The drying unit of a floor scrubber is lifted by a wire rope but must float freely on the floor when down. The rope's lower end therefore rides in an upright slot, guided by this block.

- The slot is 12.5 mm wide and 45 mm long, with 1 mm corners, in a 4 mm painted steel plate.
- The block must travel 31 mm in it.
- The rope's M6 bolt passes through the block. It clamps the block between two washers, 18 mm across, which must not pinch the plate.
- Rope pull 70 N, taken at the slot's top.
- Constant small movement in dirty water, with no grease.
- 1,500 a year.

A 45 mm slot and 31 mm of travel leave 14 mm for the block's length. Its width is 12 mm, which gives 0.5 mm of play, and its flat sides keep it from turning with the bolt.

The thickness matters most. At 5 mm it stands 0.5 mm proud of the plate on each side, so the bolt can be tightened fully on block and washers while the block still slides. The washers lap the slot by nearly 3 mm per side and keep the block in.

Stainless 304 is chosen because paint would wear off and rust would jam it. The slot's edges lose their paint in the same way, and as drawn they are mild steel, which will rust against the block, however good the block is. The slotted plate must therefore be changed before the pair is made: its designer is asked to cut it from 4 mm stainless 304 as well, to weld it to the drying unit's mild-steel arm with 309L filler, and to have it painted with the arm, so that the weld is covered and only stainless is rubbed bare. The block is laser-cut, drilled to 6.6 mm and tumbled, so that its edges do not scrape the slot. The load is slight: 70 N over the 9 × 4 mm flat of its end is 1.9 MPa, far below the 14 MPa or so at which dry 304 starts to gall on 304.

The model, in FreeCAD:

```python
"""Slide block. Its thickness, PLATE, is more than the slotted plate's 4 mm, and the rope's bolt clamps it between two washers."""

import FreeCAD as App
import Part
from FreeCAD import Vector

Y = Vector(0, 1, 0)
CLEAR = {3: 3.4, 4: 4.5, 5: 5.5, 6: 6.6, 8: 9, 12: 12.5}
PLATE = 5
SLIDE_BLOCK = (12, 14)

half, reach = (size / 2 for size in SLIDE_BLOCK)
part = Part.makeBox(2 * half, PLATE, 2 * reach, Vector(-half, 0, -reach))
part = part.makeFillet(1.5, [e for e in part.Edges if e.BoundBox.YLength > PLATE / 2])
part = part.cut(Part.makeCylinder(CLEAR[6] / 2, PLATE, Vector(0, 0, 0), Y))

result = part
Part.show(result)
```
